- Closes the bearing housing of a crane's driven wheel on the side where the axle passes out to its gearbox. It keeps grease in and dust out.
- Datum: the housing's outer face, Ø205, with a Ø110 bore and three M8 threads on a Ø130 circle.
- Inward: the 6212 bearing's face lies 19 deep. Leave 1 mm of play there for the tolerance of the carriage's width, and touch only the outer ring.
- Outward: the gearbox's face stands 19 away and covers the cap.
- Axle: a turning neck, Ø55. A 55 × 72 × 8 shaft seal fits it.
- Regreasing: through an M10 × 1 nipple, with the gearbox in place, from the side and slightly below.
- Side force from the rail: about a tenth of the 43 kN wheel load, 4.3 kN.
- 600 a year.

With the gearbox 19 mm from the housing, neither a nipple nor a full screw head fits on this cap's face. Both decide its shape.

The grease goes in through the rim. A Ø6 hole runs radially inward and meets a second one from the recess beside the bearing. The flange is 14 thick, which leaves 2 mm each side of the nipple's M10 thread. The three screws stand at 120°, so the cap can be turned until the nipple points to the side and down.

On a 14 mm flange, M8 heads would reach 22 mm and foul the gearbox. Counterbores 6 deep bring them down to 16.

The cap is turned from C45. Its spigot is 18 long, 1 mm short of the bearing. A Ø98 recess, 6 deep, leaves a narrow rim that meets only the outer ring. The seal's seat is bored from this same side, and the Ø57 hole behind it clears the neck by 1 mm all round.

The model, in CadQuery:

```python
"""Open bearing cap."""

import cadquery as cq

BEAM = 250
AXLE_SHOULDER = 100
AXLE_NECK_D = 55
CAP_SEAL = (AXLE_NECK_D, 72, 8)
HOUSING_FLANGE_D = 205
HOUSING_FLANGE_T = 16
CAP_T = 8
CAP_RECESS_D = 98
CAP_RECESS_T = 6
NIPPLE_TAP_L = 8
OPEN_CAP_T = 14
GREASE_HOLE_D = 6
GREASE_HOLE_R = 43
AXLE_FLOAT = 1  # behind each cap, for the tolerance of the beam's width
CAP_COUNTERBORE_D = 15
CAP_SCREWS = (130, (30, 150, 270))
BEARINGS = {6205: (25, 52, 15), 6206: (30, 62, 16), 6208: (40, 80, 18), 6212: (60, 110, 22), 6217: (85, 150, 28),
            6308: (40, 90, 23), 51207: (35, 62, 18)}
SLIP = 0.05
AXLE_END = AXLE_SHOULDER + BEARINGS[6212][2]
CAP_REACH = BEAM / 2 + HOUSING_FLANGE_T - AXLE_END - AXLE_FLOAT
CAP_SPIGOT_D = BEARINGS[6212][1] - 2 * SLIP


def profile(edge=1):
    """Half a section in (radius, z), to revolve about z."""
    bore, seal, recess = AXLE_NECK_D / 2 + 1, CAP_SEAL[1] / 2, CAP_RECESS_D / 2
    spigot, rim = CAP_SPIGOT_D / 2, HOUSING_FLANGE_D / 2
    floor = CAP_RECESS_T - CAP_REACH
    return [
        (recess, -CAP_REACH),
        (spigot - edge, -CAP_REACH),
        (spigot, -CAP_REACH + edge),
        (spigot, 0),
        (rim, 0),
        (rim, OPEN_CAP_T - edge),
        (rim - edge, OPEN_CAP_T),
        (bore, OPEN_CAP_T),
        (bore, floor + CAP_SEAL[2]),
        (seal, floor + CAP_SEAL[2]),
        (seal, floor),
        (recess, floor),
    ]


def cap_grease_ways():
    """In from the rim, and across from the recess beside the bearing."""
    middle, floor = OPEN_CAP_T / 2, CAP_RECESS_T - CAP_REACH
    rim = cq.Workplane("XZ", origin=(0, HOUSING_FLANGE_D / 2, middle))
    inward = rim.circle(GREASE_HOLE_D / 2).extrude(HOUSING_FLANGE_D / 2 - GREASE_HOLE_R)
    across = (
        cq.Workplane("XY", origin=(0, GREASE_HOLE_R, floor))
        .circle(GREASE_HOLE_D / 2)
        .extrude(middle - floor)
    )
    return inward.union(across)


def nipple_hole():
    """A tapped hole has the thread's major diameter, with the tap drill's hole beyond it."""
    rim = cq.Workplane("XZ", origin=(0, HOUSING_FLANGE_D / 2, OPEN_CAP_T / 2))
    thread = rim.circle(10 / 2).extrude(NIPPLE_TAP_L)
    tap_drill = rim.circle((10 - 1) / 2).extrude(NIPPLE_TAP_L + 3)
    return thread.union(tap_drill)


# the gearbox covers its face, so it is greased through its rim
result = (
    cq.Workplane("XZ")
    .polyline(profile())
    .close()
    .revolve(360, (0, 0), (0, 1))
    .faces(">Z")
    .workplane()
    .polarArray(CAP_SCREWS[0] / 2, CAP_SCREWS[1][0], 360, len(CAP_SCREWS[1]))
    .cboreHole(9, CAP_COUNTERBORE_D, OPEN_CAP_T - CAP_T)
    .cut(cap_grease_ways())
    .cut(nipple_hole())
)
```
